A servo case, 40.5 x 20 mm with 1.5 mm corners, needs its bottom closed from z = 0 up to a rim at z = 4.1, where the next piece is open 38.6 x 17.2 mm inside, except for posts of 1.9 mm radius round its corner screws. Four screws with heads 3.7 mm across and 1.15 high enter from below at x = ±18.15, y = ±7.9 from the middle, and may not stand proud. Above the rim a circuit board 16.9 mm wide, from x = -3.7 to 19.15 and notched round the two posts at that end, has to be held up with its underside at 4.7. A motor 15 mm across, and 14.2 below z = 2.7, hangs down to z = 1.3 at x = -11.45, y = 0. The lead, three wires of 1.2 mm side by side, leaves through the end wall at +x in a soft sleeve with a flange of 8.6 x 3.3 mm inside the wall, from x = 17.7 to 19.25, and a neck of 5.3 x 3.0 mm, both centred at z = 2.8; it should be gripped there and withstand a 20 N tug. The servo sees dust and vibration. We need 20,000 a year.

The motor leaves 1.3 mm at the bottom, so the floor is 1.0 mm thick and clears it by 0.3. I mould it in PBT-GF30, in a plain two-part mould that opens at the rim.

The screw heads sit in open corner recesses 1.2 mm deep. Above them the corners are solid posts, 2.9 mm from recess to rim, and the floor steps up round each recess to keep 1 mm beside it, so the clamped corners are not thinned.

Lips on the corner posts rise 0.6 mm above the rim and enter the next piece with 0.1 mm of play, which locates the cover. Their tops are at z = 4.7, so the two at the lead end also carry the board. Two rests at x = 2.2 carry it toward its other end.

The notch for the sleeve is 5.0 mm wide and 2.6 deep, open at the rim, so the sleeve drops in sideways with its wires already soldered. When the case closes, the 3.0 mm neck is squeezed to 2.6 and grips the wires.

The sleeve itself is held by its flange, which bears on the wall round the notch: 20 N on 15 mm² is 1.3 N/mm², little for either. The wires are held in the sleeve by friction alone. At about 1 N/mm² from a soft sleeve, on 9 mm² and with a friction of 0.5, that is some 5 N, short of the 20 N. So the wires need a tight tie round them just inside the flange, or a tug reaches their solder joints.

CAD program (CadQuery, mm):

```python
"""Bottom cover."""

import cadquery as cq

LENGTH = 40.5
WIDTH = 20.0
CORNER_R = 1.5
LOWER_SEAM = 4.1
SEAM_BREAK = 0.1
DRAFT, CROWN_DRAFT = 0.6, 1.0  # degrees: outer and inner walls, and the sides of the recesses
WALL = 1.0  # floor
ROOM_LENGTH, ROOM_WIDTH, ROOM_R = 38.6, 17.2, 0.5  # inside, at the rim
SPIGOT_PLAY = 0.1  # a side, between the lips and the next piece
INSIDE_R = 0.3  # where the walls meet the floor
SCREW_X, SCREW_Y = 18.15, 7.9
SCREW_CLEAR_D = 2.2
POST_R = 1.9  # the next piece's corner posts round the screws
LEDGE = 0.8
LEDGE_X = (2.2, 14.0)
RECESS_X, RECESS_DEPTH = 15.7, 1.2
RECESS_Y, RECESS_R = 5.8, 2.8  # the floor steps up round each recess and keeps its full thickness beside it
COVER_EDGE_R = 0.3
COVER_POST_R = 2.75
REST_LENGTH = 2.0
NOTCH_WIDTH, NOTCH_HEIGHT = 5.0, 2.6  # for the sleeve
SLEEVE_Z = 2.8
SLEEVE_NECK = (19.25, 20.3, 5.3, 3.0)  # from x, to x, width, height; the notch squeezes it to 5.0 x 2.6, onto the wires
SLEEVE_R = 0.7
BOARD_Z = 4.7
BASE = (True, True, False)
SCREW_PLACES = [(sx * SCREW_X, sy * SCREW_Y) for sx in (-1, 1) for sy in (-1, 1)]


def rounded_block(length, width, radius, start, end, taper=0.0, x=0.0, y=0.0):
    """A rounded rectangle as a solid, which narrows by the taper from the height start toward end."""
    plane = cq.Plane((x, y, start), (1, 0, 0), (0, 0, 1 if end > start else -1))
    outline = cq.Sketch().rect(length, width).vertices().fillet(radius)
    return cq.Workplane(plane).placeSketch(outline).extrude(abs(end - start), taper=taper)


def four_corners(corner):
    return corner.mirror("XZ", union=True).mirror("YZ", union=True)


def corner_posts(start, end, post_r, inset=0.0, taper=0.0):
    size = 4 * post_r + 2 * inset
    return four_corners(
        rounded_block(size, size, post_r + inset, start, end, taper, SCREW_X + post_r, SCREW_Y + post_r)
    )


def room_block(start, end, inset=0.0, post_r=POST_R, taper=0.0):
    """The inside of the case, between the four corner posts; it narrows by the taper from the height start toward end."""
    reach = post_r + inset
    # the middle runs just past the screws, short of the rounded corners of the two arms
    middle = cq.Workplane(origin=(0, 0, min(start, end))).box(
        2 * (SCREW_X + 0.05), 2 * (SCREW_Y + 0.05), abs(end - start), centered=BASE
    )
    return (
        middle.cut(corner_posts(start, end, post_r, inset, -taper))
        .union(rounded_block(ROOM_LENGTH - 2 * inset, 2 * (SCREW_Y - reach), ROOM_R, start, end, taper))
        .union(rounded_block(2 * (SCREW_X - reach), ROOM_WIDTH - 2 * inset, ROOM_R, start, end, taper))
    )


def recesses(grown=0.0):
    """The four open corners for the screw heads."""
    size = WIDTH / 2
    return four_corners(
        rounded_block(
            size,
            size,
            RECESS_R + grown,
            0,
            RECESS_DEPTH + grown,
            CROWN_DRAFT,
            RECESS_X - grown + size / 2,
            RECESS_Y - grown + size / 2,
        )
    )


def cover_room():
    """The hollow of the cover, one wall away from the recesses."""
    return (
        room_block(LOWER_SEAM, WALL, post_r=COVER_POST_R, taper=DRAFT)
        .faces("<Z")
        .edges()
        .fillet(INSIDE_R)
        .cut(recesses(WALL))
    )


def sleeve_notch():
    return (
        cq.Workplane("YZ", origin=(SCREW_X, 0, SLEEVE_Z + NOTCH_HEIGHT / 2))
        .rect(NOTCH_WIDTH, 2 * NOTCH_HEIGHT)
        .extrude(SLEEVE_NECK[1] - SCREW_X)
        .edges("|X")
        .fillet(SLEEVE_R)
    )


def make_bottom_cover():
    cover = (
        rounded_block(LENGTH, WIDTH, CORNER_R, LOWER_SEAM, 0, DRAFT)
        .faces("<Z")
        .edges()
        .fillet(COVER_EDGE_R)
        .faces(">Z")
        .edges()
        .chamfer(SEAM_BREAK)
        .cut(cover_room())
    )
    # lips on the corner posts enter the next piece; two of them and the two rests carry the board
    lips = corner_posts(LOWER_SEAM, BOARD_Z, COVER_POST_R).intersect(room_block(LOWER_SEAM, BOARD_Z, SPIGOT_PLAY))
    cover = cover.union(lips)
    for sy in (-1, 1):
        rest = cq.Workplane(origin=(LEDGE_X[0], sy * (ROOM_WIDTH / 2 - SPIGOT_PLAY - LEDGE / 2), WALL)).box(
            REST_LENGTH, LEDGE, BOARD_Z - WALL, centered=BASE
        )
        root = cq.Workplane(origin=(LEDGE_X[0], sy * ROOM_WIDTH / 2, WALL)).box(
            REST_LENGTH, LEDGE, LOWER_SEAM - WALL, centered=BASE
        )
        cover = cover.union(rest).union(root)
    screw_holes = (
        cq.Workplane("XY")
        .pushPoints(SCREW_PLACES)
        .circle(SCREW_CLEAR_D / 2)
        .extrude(LOWER_SEAM)
    )
    return cover.cut(recesses()).cut(screw_holes).cut(sleeve_notch())


result = make_bottom_cover()
```
